- Closes the back of a motorised hand, under a glove, and must come off with the hand still on its wrist.
- Datum: middle of the palm's wrist end; x to the fingers, z out of the back.
- It sits on a plate at z = 4.4. Ten M2 threads start below that plate, at z = 0.4: (97, 19.5), (97, -1.8), (94.7, -22.5), (84.5, 19), (84.5, -1.2), (67.5, 33), (56.5, -32), (45, -28), (19, -25.3), (25, 32.5). Hole positions scatter by 0.4 mm.
- Two M3 threads at x = -3.8, y = ±20.8, facing up at z = 19. Each lies in a step of the base block, which stands from x = -12 to 0 and up to z = 24. The steps are open to the front and to the side; their walls are at x = -8.35 and y = ±16.25.
- Motors: 16 mm across, axes y = ±12, z = 14, x 10.5 to 62.5; then 10 mm brakes to x = 71.5.
- Cord spools: 12.8 mm across, same axes, x 1.8 to 6.2. A slack 0.6 mm cord must stay on them. Below z = 12 the base block has guards for that.
- Motor bracket: 40 mm wide, x 6.5 to 10.5, up to z = 22, its upper corners rounded to 8 mm radius. Its rib, 8 mm wide, runs between the spools to x = 0, with leads in a slot that is open at the top.
- Four finger roots, 13.5 wide, rise to z = 7 at the front edge. Each begins 16 mm behind its knuckle (x, y, fan): 103.9, 30.8, 5°; 104, 9, 0°; 103.9, -13.3, -5°; 97.9, -33.5, -14°.
- A thumb's pivot runs through (49.4, 35.6, 2.5), in the palm's plane at 155° from x, from 12 mm before that point to 23 mm beyond. Its lugs and spring reach 7 mm from that line; a stop on its outer side rises to z = 10.5.
- Top limit: z = 27.
- Load: knocks and grip pressure.
- Yearly need: 20.

The motors set the shape: a low shell with its top at z = 8.6, and a smooth hump to z = 24 over the drives. The walls of sides and hump are 1.4 mm, which leaves about 0.5 mm above the motors. Such a free form with guards inside suits laser-sintered PA12, and 20 a year don't pay for a mould.

All twelve screws go in from the back, so the wrist can stay on. The ten M2 holes are 2.6 mm, with 4.6 mm counterbores, to take up the scatter between two printed pieces. Two ears at the wrist end take countersunk M3 screws.

Over each spool, solid material follows the flange with a 0.3 mm gap. That is half the cord's thickness, so a slack turn can't climb off there. But these guards end at z = 16, and the base block's at z = 12. In the 4 mm between them, on both sides of the spool, a slack loop can still slip over the flange. The cover's guards must run on straight down, 6.7 mm to each side of the spool's axis, to z = 12.3. The finger roots get recesses 14 mm wide and open at the front. The two outer ones are also open to the side, where only a thin strip would remain. A notch clears the thumb's pivot.

The model, in FreeCAD:

```python
"""Back cover. All its screws go in from the back, so it comes off with the hand on the wrist."""

import math
import FreeCAD as App
import Part
from FreeCAD import Vector

UP_Y = App.Rotation(Vector(1, 0, 0), -90)
CLEAR_3 = 3.4
COARSE_2 = 2.6
COARSE_HEAD_ROOM = 4.6
SINK_3 = 6.72
PRINT_PLAY = 0.25
BONE_W = 13.5
BONE_BACK = 7
BONE_PAD = -7.5
BONE_H = BONE_BACK - BONE_PAD
AXLE_D = 2
BIG_AXLE_D = 3
RUNNERS = {"Joint pulley": (AXLE_D, 6), "Knuckle pulley": (BIG_AXLE_D, 8), "Guide roller": (AXLE_D, 7), "End roller": (AXLE_D, 6)}  # bore, outside
ROLLER_Z = -4.1
ROOT_L = 16
ROOT_CENTRE = 20.5
FINGERS = {"index": (83.5, 29, 5), "middle": (83.5, 9, 0), "ring": (83.5, -11.5, -5), "little": (78, -28.5, -14)}  # root's centre, fan
KNUCKLES = {name: App.Placement(Vector(x, y, 0), App.Rotation(Vector(0, 0, 1), fan)) * App.Placement(Vector(ROOT_CENTRE, 0, 0), App.Rotation())
            for name, (x, y, fan) in FINGERS.items()}
OUTER_SIDES = {"index": 1, "little": -1}
TENDON_D = 0.6
TENDON_X = 4
PITCH_R = {name: (d + TENDON_D) / 2 for name, (_, d) in RUNNERS.items()}
TENDON_Z = ROLLER_Z + PITCH_R["End roller"]
KEEP = 0.3
PIVOT_ROOT_D = 6
PIVOT_R = (PIVOT_ROOT_D + TENDON_D) / 2
THUMB_AT = (49.4, 35.6, TENDON_Z + PIVOT_R)
THUMB_FAN = 65
PIVOT = App.Placement(Vector(*THUMB_AT), App.Rotation(Vector(0, 0, 1), THUMB_FAN) * UP_Y)
BUSH_FLANGE = 0.4
LUGS = [(-12, BONE_PAD - BUSH_FLANGE - PRINT_PLAY), (20, 23)]
WELL_X = (-7.2, 12)
KEEPER_TOP = 4.4
WEB_X = 80.5
BACK_OUTLINE = [(0, -27.5, 0), (33, -35, 30), (77, -35.5, 10), (92, -38.5, 3), (99, -21, 20), (101, -8, 20), (101, 26, 20),
                (99, 37, 3), (72, 36.5, 0), (25, 36.5, 8), (0, 27.5, 0)]
BACK_TOP = 8.6
BACK_WALL = 1.4
BACK_SEAT = 6
BOSS_D = 6.6
BACK_RECESS_L = ROOT_L + 0.5  # the back cover's recess for a finger's root, from the knuckle
HUMP = [(0, -26, 26, -14, 24, 5, 5), (30, -26, 26, -14, 24, 5, 5), (64, -26, 26, -14, 24, 5, 5), (72, -25, 25, -12, 22, 4, 5),
        (81, -21, 21, -4, 14, 3, 5)]  # over the motors and their brakes
WEB_SCREWS = [(97, 19.5), (97, -1.8), (94.7, -22.5), (84.5, 19), (84.5, -1.2)]
DECK_SCREWS = [(67.5, 33), (56.5, -32), (45, -28), (19, -25.3), (25, 32.5)]
MOTOR_Y = 12
MOTOR_Z = 14
RIB_W = 8
SPOOL_D = 12.8
SPOOL_FLANGE = 0.8
SPOOL_W = 2.8
SPOOL_X = TENDON_X + SPOOL_W / 2 + SPOOL_FLANGE
BLOCK_W = 49
BLOCK_TOP = 24
GUARD_GAP = 2
COVER_EAR_X, COVER_EAR_Y, COVER_EAR_W, COVER_EAR_Z = -3.8, 20.8, 8.6, (19, 23)  # the back cover's two screws in the block


def outline(corners, z):
    """A polygon at height z through (x, y, corner radius)."""
    spots = [Vector(x, y, z) for x, y, _ in corners]
    ends, arcs = [], {}
    for k, (_, _, radius) in enumerate(corners):
        p = spots[k]
        if not radius:
            ends.append((p, p))
            continue
        u = (spots[k - 1] - p).normalize()
        v = (spots[(k + 1) % len(spots)] - p).normalize()
        angle = u.getAngle(v) / 2
        start, end = p + u * (radius / math.tan(angle)), p + v * (radius / math.tan(angle))
        middle = p + (u + v).normalize() * (radius / math.sin(angle) - radius)
        ends.append((start, end))
        arcs[k] = Part.Arc(start, middle, end).toShape()
    edges = []
    for k in range(len(corners)):
        if k in arcs:
            edges.append(arcs[k])
        edges.append(Part.LineSegment(ends[k][1], ends[(k + 1) % len(ends)][0]).toShape())
    return Part.Face(Part.Wire(edges))


def block(x, y, z):
    """The box between three pairs of limits."""
    return Part.makeBox(*(abs(b - a) for a, b in (x, y, z)), Vector(min(x), min(y), min(z)))


def blend(rows, steps, s):
    """The row at distance s on curves that pass through the given rows and never overshoot them."""
    rates = [[(v - u) / h for u, v in zip(a, b)] for a, b, h in zip(rows, rows[1:], steps)]
    slopes = [rates[0], *([2 * p * q / (p + q) if p * q > 0 else 0 for p, q in zip(a, b)] for a, b in zip(rates, rates[1:])), rates[-1]]
    k = 0
    while k < len(steps) - 1 and s > steps[k]:
        s, k = s - steps[k], k + 1
    t, h = s / steps[k], steps[k]
    return [(1 + 2 * t) * (1 - t) ** 2 * a + t * (1 - t) ** 2 * h * p + t * t * (3 - 2 * t) * b + t * t * (t - 1) * h * q
            for a, b, p, q in zip(rows[k], rows[k + 1], slopes[k], slopes[k + 1])]


def spline(points, start, end):
    """The smooth cubic through the points at parameters 0, 1, 2..., with the given derivatives at its ends."""
    n = len(points) - 1
    first, last = points[0] + start * (1 / 3), points[-1] - end * (1 / 3)
    sums = [p * 12 for p in points[1:-1]]
    sums[0] = sums[0] - first * 3
    sums[-1] = sums[-1] - last * 3
    pivots = [7, *[8] * (n - 3), 7]
    for k in range(1, n - 1):
        ratio = 2 / pivots[k - 1]
        pivots[k] -= 2 * ratio
        sums[k] = sums[k] - sums[k - 1] * ratio
    poles = [last, sums[-1] * (1 / pivots[-1])]  # from the end back to the start
    for k in reversed(range(n - 2)):
        poles.append((sums[k] - poles[-1] * 2) * (1 / pivots[k]))
    curve = Part.BSplineCurve()
    curve.buildFromPolesMultsKnots([points[0], first, *poles[::-1], points[-1]], [4, *[1] * (n - 1), 4],
                                   [float(k) for k in range(n + 1)], False, 3)
    return curve.toShape()


def oval(x, y0, y1, z0, z1, fullness, mid):
    """The outline across X at x, widest at height mid; fullness says how full it is (2 is an ellipse)."""
    y, half, edges = (y0 + y1) / 2, (y1 - y0) / 2, []
    turns = [k * math.pi / 400 for k in range(401)]
    rise = [math.sin(t) ** (2 / fullness) if 0 < k < 400 else 0 for k, t in enumerate(turns)]
    for high in (z1 - mid, z0 - mid):
        fine = [Vector(x, y + half * math.copysign(abs(math.cos(t)) ** (2 / fullness), math.cos(t)), mid + high * r)
                for t, r in zip(turns, rise)]
        run = [0]
        for a, b in zip(fine, fine[1:]):
            run.append(run[-1] + (b - a).Length)
        points, i = [fine[0]], 0
        for k in range(1, 12):
            s = run[-1] * k / 12
            while run[i + 1] <= s:
                i += 1
            points.append(fine[i] + (fine[i + 1] - fine[i]) * ((s - run[i]) / (run[i + 1] - run[i])))
        points.append(fine[-1])
        way = Vector(0, 0, math.copysign(run[-1] / 12, high))
        edges.append(spline(points, way, way * -1))
    return Part.Wire(edges)


def lofted(rows, radius, wall=0.0):
    """A smooth solid along X through rows (x, y0, y1, z0, z1, fullness, mid), open at its start, with a rounded edge at its end.
    With wall, the room inside it."""
    rows = list(rows)
    if wall:
        near = [(rows[max(k - 1, 0)], rows[min(k + 1, len(rows) - 1)]) for k in range(len(rows))]
        rows = [(r[0], *(r[i] + wall * math.hypot(1, (b[i] - a[i]) / (b[0] - a[0])) * (1 if i % 2 else -1) for i in range(1, 5)), *r[5:])
                for r, (a, b) in zip(rows, near)]
        rows[0] = (rows[0][0] - 1, *rows[0][1:])
    x, y0, y1, z0, z1, fullness, mid = rows.pop()
    depth = radius - wall
    for f in (1, 0.97, 0.9, 0.8, 0.65, 0.5, 0.35, 0.2):
        edge = depth * (1 - f)
        rows.append((x - wall - depth * (1 - math.sqrt(1 - f * f)), y0 + edge, y1 - edge, z0 + edge, z1 - edge, fullness, mid))
    steps = [math.hypot(b[0] - a[0], max(abs(v - u) for u, v in zip(a[1:5], b[1:5]))) for a, b in zip(rows, rows[1:])]
    return Part.makeLoft([oval(*blend(rows, steps, sum(steps) * k / 35)) for k in range(36)], True, False, False, 8)


half = BONE_W / 2 + PRINT_PLAY
room = outline(BACK_OUTLINE, KEEPER_TOP - 1).makeOffset2D(-BACK_WALL).extrude(Vector(0, 0, BONE_BACK - KEEPER_TOP + 1))
room = room.common(block((-1, WEB_X), (-50, 50), (0, BLOCK_TOP)))
# a full wall behind the little finger's root, which stands furthest back
room = room.cut(block((-BACK_RECESS_L - BACK_WALL, 0), (-half, half), (0, BONE_H)).transformed(KNUCKLES["little"].toMatrix()))
room = room.fuse(lofted(HUMP, 3, BACK_WALL)).removeSplitter()
for x, y in DECK_SCREWS:
    room = room.cut(Part.makeCylinder(BOSS_D / 2, 2 * BLOCK_TOP, Vector(x, y, -BLOCK_TOP)))
# a guard over each spool
guard_y, guard_z = RIB_W / 2 + PRINT_PLAY, MOTOR_Z + GUARD_GAP
guard = block((-SPOOL_X, SPOOL_X), (guard_y, guard_y + BLOCK_W), (guard_z, guard_z + BLOCK_TOP))
guard = guard.cut(Part.makeCylinder(SPOOL_D / 2 + KEEP, 2 * SPOOL_X, Vector(-SPOOL_X, MOTOR_Y, MOTOR_Z), Vector(1, 0, 0)))
room = room.cut(guard).cut(guard.mirror(Vector(0, 0, 0), Vector(0, 1, 0)))

part = outline(BACK_OUTLINE, KEEPER_TOP).extrude(Vector(0, 0, BACK_TOP - KEEPER_TOP))
part = part.makeFillet(2, [e for e in part.Edges if e.CenterOfMass.z > BACK_TOP - 0.01 and e.CenterOfMass.x > 1])
part = part.fuse(lofted(HUMP, 3)).removeSplitter()
part = part.cut(room)
part = part.common(block((-10, 110), (-50, 50), (KEEPER_TOP, 2 * BLOCK_TOP)))
for name, at in KNUCKLES.items():  # it stands clear of each root; the outer two recesses lie open to the edge
    for y in {0, OUTER_SIDES.get(name, 0) * half}:
        part = part.cut(block((-BACK_RECESS_L, 5), (y - half, y + half), (0, BONE_BACK + PRINT_PLAY)).transformed(at.toMatrix()))
well = block((WELL_X[0], 20), (THUMB_AT[2] - BACK_TOP - 0.2, 5), (LUGS[0][0] - 0.4, LUGS[1][1] + 0.4))
part = part.cut(well.transformed(PIVOT.toMatrix()))
for x, y in WEB_SCREWS + DECK_SCREWS:
    part = part.cut(Part.makeCylinder(COARSE_2 / 2, BLOCK_TOP, Vector(x, y, 0)))
    part = part.cut(Part.makeCylinder(COARSE_HEAD_ROOM / 2, BLOCK_TOP - BACK_SEAT, Vector(x, y, BACK_SEAT)))
for side in (1, -1):
    y = side * COVER_EAR_Y
    part = part.fuse(block((COVER_EAR_X - COVER_EAR_W / 2, 0), (y - COVER_EAR_W / 2, y + COVER_EAR_W / 2), COVER_EAR_Z))
    part = part.cut(Part.makeCylinder(CLEAR_3 / 2, COVER_EAR_Z[1], Vector(COVER_EAR_X, y, 0)))
    part = part.cut(Part.makeCone(SINK_3 / 2, 0, SINK_3 / 2, Vector(COVER_EAR_X, y, COVER_EAR_Z[1]), Vector(0, 0, -1)))

result = part.removeSplitter()
Part.show(result)
```
